One of these on each end of a toy's leg shaft makes a leg rise, fall and swing, and keeps it from sliding off. The leg is an ABS blade 2.0 mm thick with a round eye of 7.8 mm; the eye's centre must travel on a circle 2.7 mm across. The plastic shaft offers 3.0 mm of length beyond a step, 3.2 ± 0.035 mm across, with a flat 1.0 mm from its axis, and the motor case stands 0.1 mm behind that step. A body rib lies 3.6 mm out from the step. The leg goes on first, then this piece through the eye. It turns at up to 120 rpm against light grease, drives with 2 N mm, and must hold when a child pulls the leg with 70 N. With two in each toy, 400,000 are needed a year.

A circle 2.7 mm across means a throw of 1.35 mm. I use a round eccentric of 7.6 mm in the 7.8 mm eye, moulded in acetal so that it slides on ABS. At 70 N the eye presses it with only about 70/(7.6 × 2) = 5 MPa.

The rim is 2.1 mm long, which leaves the blade 0.2 mm of side play between flange and case. A flange of 9.2 mm and 0.9 thick then overlaps the eye by 0.7 mm all round and uses up the shaft's 3 mm.

The bore is 3.11 mm, so it is 0.02 to 0.16 mm tight over both tolerances, and its flat sets the direction of the throw. I put that flat on the side opposite the throw, where the wall is thinnest: it leaves 1.2 mm, against 0.9 mm with a full round bore. A 0.2 mm lead-in starts the press fit, and the rim's chamfer helps it through the eye.

The model, in CadQuery:

```python
"""Cam. About the cam shaft, with its throw along +Y. It goes through the leg's eye onto the shaft's flat, and its flange keeps the leg on."""

import math

import cadquery as cq

leg_x = 5.6
leg_t = 2
leg_play = 0.1
lift = 2.7
throw = lift / 2
cam_d = 7.6
flange_d = 9.2
flange_t = 0.9
cam_bite = 0.09
lead_in = 0.3
least_lead = 0.2
end_play = 0.1
cam_shaft_d, key_flat = 3.2, 1  # each end has a flat, so far from the axis
case_w = 11
cam_x = case_w / 2 + end_play
cam_t = leg_x + leg_t + leg_play - cam_x

bore_r = (cam_shaft_d - cam_bite) / 2
flat_y = cam_bite / 2 - key_flat
flat_x = math.sqrt(bore_r**2 - flat_y**2)

bore = (
    cq.Workplane("XY")
    .moveTo(-flat_x, flat_y)
    .threePointArc((0, bore_r), (flat_x, flat_y))
    .close()
    .extrude(cam_t + flange_t)
)

flange = (
    cq.Workplane("XY", origin=(0, throw, cam_t))
    .circle(flange_d / 2)
    .extrude(flange_t)
)

cam = (
    cq.Workplane("XY", origin=(0, throw, 0))
    .circle(cam_d / 2)
    .extrude(cam_t)
    .faces("<Z")
    .edges()
    .chamfer(lead_in)
    .union(flange)
    .cut(bore)
)

# the bore's edges on the cam's free end
bore_mouth = cq.selectors.BoxSelector(
    (-cam_shaft_d, -cam_shaft_d, -1), (cam_shaft_d, cam_shaft_d, 1), boundingbox=True
)
cam = cam.faces("<Z").edges(bore_mouth).chamfer(least_lead)

result = cam
```
